- Carries the short shaft between a mower engine's rubber coupling and its belt clutch, so that the belts don't load the crankshaft.
- Datum: the inner face of the deck's wall, with distances toward the engine.
- Two 6204 bearings, 20 × 47 × 14, with outer faces at 0 and 40. A 28 sleeve separates their inner rings. Whatever supports their outer rings sideways may have a bore of 41.4 at most.
- A 6 mm steel flange plate on the wall, from 0 to 6, surrounds the housing and must hold it for good.
- Two guard sheets surround it with 61 openings.
- Belt pull: 420 N, 36.5 beyond the outer bearing's middle, on the wall's far side.
- 3,600 rpm, with a single-cylinder diesel's vibration; warm and dusty.
- Quantity: 300 a year.

With the bearings' middles only 26 apart, the overhung belts load the outer one with 420 × 62.5 / 26 = 1.0 kN. A 6204 carries that easily; what counts is that both seats are in line and hold the rings.

The housing is a turned S235 tube, 58 outside and 40 long. Steel lets the flange be welded on. Welding would pull the seats out of round, so they are bored to size afterwards.

Each seat is 14 deep, so the bearings end flush, and 46.995 across, a K7 fit that keeps the outer rings still under vibration. The 40 bore between them leaves a shoulder 12 long and 3.5 high, which supports the outer rings and gives the sleeve plenty of room.

The wall is 5.5 thick over the bearings. At 58 the tube passes the guards' openings with 1.5 mm all round. Small lead-ins at the seats help the bearings in.

The model, in FreeCAD:

```python
"""Bearing housing, drawn about its middle with its axis on z: the wall's inner face is at z = 20, and the engine lies toward -z."""

import FreeCAD as App
import Part
from FreeCAD import Vector

BEARING_D = 47
BEARING_W = 14
BEARING_PRESS = 0.015
HUB_BORE = 40
IDLER_HUB_D = 58
CHEEK_Y = 250  # inner face
RING_HUB_L = 28
EXTENSION_Y = 178
EXTENSION_COLLAR_W = 4
HOUSING_PRESS = 0.005
BEARING_HOUSING_Y = EXTENSION_Y + RING_HUB_L + EXTENSION_COLLAR_W
BEARING_HOUSING_L = CHEEK_Y - BEARING_HOUSING_Y
CHAMFER = 0.5


def bearing_seat(end, way, d, deep, press=BEARING_PRESS):
    """The cut for a ball bearing at an end face, with its lead-in."""
    bore = d - press
    base = Vector(0, 0, end)
    inward = Vector(0, 0, -way)
    seat = Part.makeCylinder(bore / 2, deep, base, inward)
    lead_in = Part.makeCone(bore / 2 + CHAMFER, bore / 2, CHAMFER, base, inward)
    return seat.fuse(lead_in)


length = BEARING_HOUSING_L
press = HOUSING_PRESS

hub = Part.makeCylinder(IDLER_HUB_D / 2, length, Vector(0, 0, -length / 2))
hub = hub.makeChamfer(1, [e for e in hub.Edges if isinstance(e.Curve, Part.Circle)])
hub = hub.cut(Part.makeCylinder(HUB_BORE / 2, length, Vector(0, 0, -length / 2)))
for way in (-1, 1):
    hub = hub.cut(bearing_seat(way * length / 2, way, BEARING_D, BEARING_W, press))

result = hub.removeSplitter()
Part.show(result)
```
